Background: water drives six hinged vanes in a pool cleaner's turbine. This part carries them and passes their torque to two gear trains.

Datum: the middle of the chamber, on the shaft's axis.
- Fixed steel shaft, 6.35 mm.
- Chamber: radius 43.5 mm, side walls at 23.5 mm each way, with round openings of 18.4 mm (right) and 15.4 mm (left).
- Vanes pivot on radius 16 mm. Each has a root bead 43 mm long, 5.95 mm thick at its right end and 6.73 mm at its left. They swing from 14° one side of radial to 68° the other, stop there, and slide in from the left.
- Right: a 24-tooth gear, module 1.25, at 28 to 36 mm, centres 22.5 mm apart.
- Left: a 37-tooth gear, module 1, shift -0.2, at 27 to 32 mm, centres 24.5 mm apart.
- Free length: 37.3 mm to the right, 33 mm to the left.
- 0.15 N m stalled, 420 rpm running, flooded with gritty water. 20,000 a year.

Running on a wet steel shaft without grease suggests acetal, and moulding lets both pinions and all six sockets come out in one piece. Each centre distance leaves room for 12 teeth. Stalled, the right-hand mesh carries 0.15 / 0.0075 = 20 N.

The sockets are open C shapes on thin spokes, 3.2 mm in radius at the right and widening leftward with the draft, like the beads. Their mouths start at 5.2 mm, narrower than the 5.95 mm bead, but widen faster than it does, the more so the sharper the lips are. Lips of about 60° would let them reach 6.63 mm at the left end, against a bead of 6.73 mm: only 0.1 mm would hold a vane there, no more than the mouldings can vary, and its left end could spring out. So I end the lips nearly square to the socket's wall. The mouths then reach 6.37 mm, which holds the vane by 0.36 mm at the left and leaves it about 0.44 mm of play in the socket. The socket's lips also stop its swing. A 2 mm disc closes the right end.

A moulded bore this long needs draft from both ends and would bear only in the middle. I mould it undersize from 5.4 mm, with two pins that meet, and drill it through to 6.6 mm so that both ends bear. The left pinion still has at least 1.6 mm of wall under its teeth.

The part in CadQuery (millimetres):

```python
"""Turbine hub. The origin is the brief's datum; z runs along the shaft, toward the left."""

import math
import cadquery as cq

DRAFT, LEAST_DRAFT = 0.6, 0.52
HUB_BORE = 6.6                                      # drilled after moulding, so that both ends bear
TRAVEL_M = 1.25
TURBINE_TEETH = 12
STEER_M = 1
SMALL_TEETH = 12
SMALL_SHIFT = 0.2
BACKLASH = 0.24
GEAR_X, GEAR_W = -28, 8                             # inner face and width of the right-hand gear
STACK_X, STACK_PITCH = 27, 6
HUB_X = 22.6
HUB_ENDS = (GEAR_X - GEAR_W, STACK_X + STACK_PITCH - 0.3)
VANES = 6
SOCKET_R = 16


def tan(degrees):
    return math.tan(math.radians(degrees))


def polar(r, degrees, *mark):
    return (r * math.cos(math.radians(degrees)), r * math.sin(math.radians(degrees)), *mark)


def edges_through(points):
    """A closed chain of lines; a point marked "arc" is the middle of an arc between its neighbours."""
    edges, count = [], len(points)
    for k, point in enumerate(points):
        after = points[(k + 1) % count]
        if len(point) == 2:
            if len(after) == 2:
                edges.append(cq.Edge.makeLine(cq.Vector(*point), cq.Vector(*after)))
            else:
                end = points[(k + 2) % count]
                edges.append(cq.Edge.makeThreePointArc(cq.Vector(*point), cq.Vector(*after[:2]), cq.Vector(*end)))
    return edges


def anticlockwise(points):
    return sum(a[0] * b[1] - a[1] * b[0] for a, b in zip(points, points[1:] + points[:1])) > 0


def inset(points, by):
    """The same outline, moved inward."""
    edges, way, moved = edges_through(points), by if anticlockwise(points) else -by, []
    left = lambda edge, at: cq.Vector(0, 0, 1).cross(edge.tangentAt(at))
    for before, edge in zip(edges[-1:] + edges, edges):
        a, b = left(before, 1), left(edge, 0)
        corner = edge.positionAt(0) + (a + b) * (way / (1 + a.dot(b)))
        moved.append((corner.x, corner.y))
        if edge.geomType() == "CIRCLE":
            middle = edge.positionAt(0.5) + left(edge, 0.5) * way
            moved.append((middle.x, middle.y, "arc"))
    return moved


def prism(points, start, end, draft=DRAFT):
    """An extrusion that has its outline at start and leans in toward end by the draft (out, if that is negative)."""
    levels = [(points, start), (inset(points, abs(end - start) * tan(draft)), end)]
    wires = [cq.Wire.assembleEdges(edges_through(outline)).moved(cq.Location(cq.Vector(0, 0, z))) for outline, z in levels]
    return cq.Workplane(obj=cq.Solid.makeLoft(wires, True))


def peg(d, start, end, draft=DRAFT):
    far = d / 2 - abs(end - start) * tan(draft)
    return (
        cq.Workplane("XZ")
        .polyline([(0, start), (d / 2, start), (far, end), (0, end)])
        .close()
        .revolve(360, (0, 0, 0), (0, 1, 0))
    )


def gear_outline(module, teeth, shift=0):
    """Involute teeth of 20 degrees, one centred on +x."""
    pitch, involute = module * teeth / 2, lambda a: math.tan(a) - a
    base = pitch * math.cos(math.radians(20))
    tip, root = pitch + module * (shift + 0.9), pitch + module * (shift - 1.2)
    thick = module * (math.pi / 2 + 2 * shift * tan(20)) - BACKLASH / 2
    half = lambda r: math.degrees(thick / 2 / pitch + involute(math.radians(20)) - involute(math.acos(min(base / r, 1))))
    flank = [(root,), (base,), ((base + tip) / 2, "arc"), (tip,)]
    return [polar(r, k * 360 / teeth + side * half(r), *mark) for k in range(teeth) for side in (-1, 1) for r, *mark in flank[::-side]]


def drafted_teeth(outline, root, end, true_at, draft=LEAST_DRAFT):
    """Long teeth, which taper from their root and have the true outline at true_at."""
    return prism(inset(outline, -abs(true_at - root) * tan(draft)), root, end, draft)


# The lips end nearly square to the socket's wall, so that the draft leaves the mouth narrower than the bead at the left too
socket = [(5.5, -1.2), (SOCKET_R - 5.45, -1.2), (SOCKET_R - 2.5, -5, "arc"), (SOCKET_R + 3.9, -4), (SOCKET_R + 2.3, -2.2), (SOCKET_R - 3.2, 0, "arc"),
          (SOCKET_R + 1.3, 2.92), (SOCKET_R + 1.9, 5.26), (SOCKET_R - 2.5, 5, "arc"), (SOCKET_R - 5.45, 1.2), (5.5, 1.2)]

hub = peg(2 * (SOCKET_R + 6), 2 - HUB_X, -HUB_X)
hub = hub.union(peg(14.3, HUB_X, 2 - HUB_X, draft=-LEAST_DRAFT))
vane = prism(socket, 2 - HUB_X, HUB_X, LEAST_DRAFT)
for k in range(VANES):
    hub = hub.union(vane.rotate((0, 0, 0), (0, 0, 1), k * 360 / VANES))
hub = hub.union(drafted_teeth(gear_outline(TRAVEL_M, TURBINE_TEETH), -HUB_X, HUB_ENDS[0], GEAR_X))
hub = hub.union(drafted_teeth(gear_outline(STEER_M, SMALL_TEETH, SMALL_SHIFT), HUB_X, HUB_ENDS[1], HUB_X))
hub = hub.cut(
    cq.Workplane("XY", origin=(0, 0, HUB_ENDS[0]))
    .circle(HUB_BORE / 2)
    .extrude(HUB_ENDS[1] - HUB_ENDS[0])
)

result = hub
```
